- Stops air and grit from slipping under the dirt port of a robot vacuum, between a fixed wall and a removable ramp.
- Datum: sill of the port on the wall's front face; z up.
- The wall is flat below the sill and 160 mm wide between the chamber's sides, where its corners have a radius of 1.2 mm. The port is lined with a soft collar 1 mm thick, which ends flush with the wall and forms the sill.
- The ramp's rear edge faces it across a gap of about 1.7 mm, from z −2.0 to −0.2, over a width of 158 mm.
- The ramp comes out whenever hair is cleared; the seal must stay behind.
- The ramp is fixed to a guard that hinges on its own front edge, 60 mm from the wall and 13 mm below the sill. The ramp's rear edge thus comes up from below, and at z −3.5 it passes the wall at only 1.1 mm.
- Nothing may rise above the sill, where dirt flies into the port.
- Pressure difference 1 kPa at most; dry dust.
- 60,000 a year.

A gap that varies with two mouldings and a hand-fitted ramp calls for something soft, and 1 kPa asks little of it. A strip of foam, die cut from adhesive-backed sheet, is enough and needs no mould. It is bonded to the wall, so it stays when the ramp is taken out. Its top 1 mm lies on the end of the port's collar, where the adhesive may hold less; the 2.5 mm below that carry it.

Putting the ramp back is another matter. Its sharp rear edge passes the foot of the strip 1.1 mm from the wall. A square lower edge would put 1.4 mm of foam in its way, and the ramp could push the foam up over the sill or peel it off. The strip's lower front edge therefore has a bevel 2.5 mm high and 1.8 mm deep, cut with a slanting blade. That leaves 0.7 mm of foam at the foot, which the ramp clears by 0.4 mm, and the full thickness in the top 1 mm. The bevel stands at 36° to the wall, so the ramp's edge presses the foam on to the wall as long as the coefficient of friction is below 1.4. A bevel only 1.5 mm high would end below the ramp's edge, but it would stand at 50°, and there a coefficient of just over 0.8 is enough to drag the foam off.

The sheet is 2.5 mm thick. In a gap of 1.7 mm it is squeezed by about a third behind the upper 0.8 mm of the ramp's edge, which leaves some spring if the gap opens a little.

The strip is 3.5 mm high with its top level with the sill, so it catches no dirt. The ramp's edge is only 1.8 mm high. The strip covers all of it and reaches 1.5 mm lower. The bevel takes that lower part and thins the foam to 1.8 mm at the bottom of the ramp's edge, where it still just touches. A ramp that sits 1 mm low has 0.9 mm of its edge in the foam, which it squeezes by up to 0.7 mm. Its length of 159.2 mm leaves 0.4 mm at each end for placing by hand and still covers the ramp's full width. The ends ride up on the round corners by less than half a millimetre, but only beside the ramp's edge, where it does no harm.

The part in CadQuery (millimetres):

```python
"""Ramp gasket. Here y is the height, with the port's sill at y = 28, and z the thickness, from the ramp's side at 0 to the wall at 2.5."""

import cadquery as cq

CHAMBER_X = 80
DIRT_PORT = (70, 28, 39)
FOAM = 2.5
BEVEL = 2.5, 1.8  # height and depth; the ramp's sharp edge comes up along it

foot, (high, deep) = DIRT_PORT[1] - 3.5, BEVEL

# A section in (y, z), extruded along x.
result = (
    cq.Workplane("YZ")
    .polyline([
        (foot + high, 0),
        (DIRT_PORT[1], 0),
        (DIRT_PORT[1], FOAM),
        (foot, FOAM),
        (foot, deep),
    ])
    .close()
    .extrude(CHAMBER_X - 0.4, both=True)
)
```
